This plate carries the motor and the inner shaft ends of a small robot's right-hand gearbox. One is needed a year. Datum: axle centre, x forward, z up, in mm; the plate's outboard face looks at the gears.

- Axle journal, 2.95 diameter, at (0, 0), full-size to 2.2 inboard of the outboard face; layshaft journal, 1.95, at (8.8, -7.4). Both turn.
- An 18.6 mm gear on the layshaft should be shielded from the floor, which passes 22 below the axle and rises 7° towards the front.
- Motor on the inboard face at (14.9, 2.4): body 24.4, boss 6.45, two M2 screws 17 apart on a line falling 50° forward.
- Pillars, 7 diameter with M3 threads, meet the outboard face at (-25, 1) and (23.5, 1).
- The deck's underside is at z = 15. One M3 screw comes down through it at x = -10, 3 mm inboard of the outboard face.
- Batteries begin at x = 28.3.

A hand leaning on the robot loads the axle hole with 120 N. The gears run with a little grease, indoors.

Both shafts can run straight in the plate if it is acetal, so there are no separate bearings. I mill it 3 mm thick and ream the holes to 3 and 2 mm, which leaves 0.05 mm of play, with a 0.3 mm lead-in at each mouth. Less the lead-in, the axle bears on 1.9 mm, so under 120 N the hole sees about 120 / (2.95 × 1.9) = 21 MPa, which acetal bears.

The motor's boss centres in a 6.5 mm hole. Its body covers the front pillar's screw, so the pillar holes are countersunk on that face and the heads lie flush.

An M3 thread would break out of a 3 mm edge. A pad 8 mm wide, 12 mm high and 3 mm thick doubles the plate there and puts the thread in the middle of 6 mm.

A keel reaches down to z = -17.5, 0.8 mm below the gear's lowest tooth and about 3 mm above the floor.

The model, in build123d:

```python
"""Inner plate right. From the axle's centre X is forward and Y is up (the brief's z); Z runs outboard from the inboard face."""

import math
from build123d import *

ON_FACE = (Align.CENTER, Align.CENTER, Align.MIN)
UNDER_FACE = (Align.CENTER, Align.CENTER, Align.MAX)
DECK_UNDER = 15
M3_CLEAR, SINK_D = 3.4, 6.8  # the countersink takes the head of ISO 10642 M3
MODULE = 0.5
PINION_TEETH, SPUR_TEETH = 10, 36
CENTRES = MODULE * (PINION_TEETH + SPUR_TEETH) / 2
LAY_ANGLE, MOTOR_ANGLE = -40, 58
INNER_T = 3
PAD_X, PAD_W, PAD_H, PAD_T = -10, 8, 12, 3  # a pad on the inboard face makes room for the deck screw's thread
PLATE_END = 28
INNER_TAIL = -30
PLATE_LOW = -5
PLATE_KEEL = -17.5
PLATE_R = 3
PLATE_KEEL_X, PLATE_WAIST_R = (-12, 4, 13), 8
PLATE_THREAD, PLATE_DRILLED = 8, 10
WINDOW_Z = 5
WINDOW_H = 14
WINDOW_R = 4
PILLARS = [(-25, 1), (23.5, 1)]
AXLE_HOLE = 3
LAY_HOLE = 2
LEAD_IN = 0.3
MOTOR_BOSS_HOLE = 6.5
MOTOR_SCREW_R = 8.5
MOTOR_TURN = -50
M2_CLEAR = 2.2


def polar(radius, angle, about=(0, 0)):
    return about[0] + radius * math.cos(math.radians(angle)), about[1] + radius * math.sin(math.radians(angle))


AXLE = (0, 0)
LAYSHAFT = polar(CENTRES, LAY_ANGLE)
MOTOR = polar(CENTRES, MOTOR_ANGLE, LAYSHAFT)
MOTOR_SCREWS = [polar(MOTOR_SCREW_R, MOTOR_TURN + turn, MOTOR) for turn in (0, 180)]


def plate_outline(tail, windows=()):
    """A bearing plate from the side; the keel carries the layshaft and shields its spur wheel."""
    with BuildSketch() as outline:
        Polygon((tail, DECK_UNDER), (tail, PLATE_LOW), (PLATE_KEEL_X[0], PLATE_LOW), (PLATE_KEEL_X[1], PLATE_KEEL),
                (PLATE_KEEL_X[2], PLATE_KEEL), (PLATE_END, PLATE_LOW), (PLATE_END, DECK_UNDER), align=None)
        waist, *corners = outline.vertices().filter_by_position(Axis.Y, PLATE_KEEL, PLATE_LOW).sort_by_distance((PLATE_KEEL_X[0], PLATE_LOW, 0))
        fillet(waist, PLATE_WAIST_R)
        fillet([outline.vertices().sort_by_distance(corner)[0] for corner in corners], PLATE_R)
        for back, front in windows:
            with Locations(((back + front) / 2, WINDOW_Z)):
                RectangleRounded(front - back, WINDOW_H, WINDOW_R, mode=Mode.SUBTRACT)
    return outline.sketch


def bearing_hole(at, d, thickness):
    """A reamed hole with a lead-in at both mouths, as a solid to take away."""
    with BuildPart() as hole:
        with Locations(at):
            Cylinder(d / 2, thickness, align=ON_FACE)
            Cone(d / 2 + LEAD_IN, d / 2, LEAD_IN, align=ON_FACE)
        with Locations((*at, thickness)):
            Cone(d / 2, d / 2 + LEAD_IN, LEAD_IN, align=UNDER_FACE)
    return hole.part


INNER_HOLES = [(AXLE, AXLE_HOLE), (LAYSHAFT, LAY_HOLE), (MOTOR, MOTOR_BOSS_HOLE)]
INNER_TAPS = [(PAD_X, (INNER_T + PAD_T) / 2)]


def edge_threads(taps):
    """The M3 holes in a plate's top edge, as solids to take away."""
    with BuildPart() as holes:
        with Locations([Plane((x, DECK_UNDER, z), z_dir=(0, 1, 0)) for x, z in taps]):
            Cylinder(3 / 2, PLATE_THREAD, align=UNDER_FACE)
            Cylinder(2.5 / 2, PLATE_DRILLED, align=UNDER_FACE)
    return holes.part


def make_inner_plate_left():
    with BuildPart() as plate:
        extrude(plate_outline(INNER_TAIL), amount=INNER_T, dir=(0, 0, 1))
        with Locations((PAD_X, DECK_UNDER, INNER_T)):
            Box(PAD_W, PAD_H, PAD_T, align=(Align.CENTER, Align.MAX, Align.MIN))
        add(edge_threads(INNER_TAPS), mode=Mode.SUBTRACT)
        add([bearing_hole(at, d, INNER_T) for at, d in INNER_HOLES], mode=Mode.SUBTRACT)
        with Locations(MOTOR_SCREWS):
            Hole(M2_CLEAR / 2)
        with Locations([(*at, INNER_T) for at in PILLARS]):
            CounterSinkHole(M3_CLEAR / 2, SINK_D / 2, counter_sink_angle=90)
    return plate.part


with BuildPart() as plate:
    mirror(make_inner_plate_left(), about=Plane.XY.offset(INNER_T / 2))

result = plate.part
```
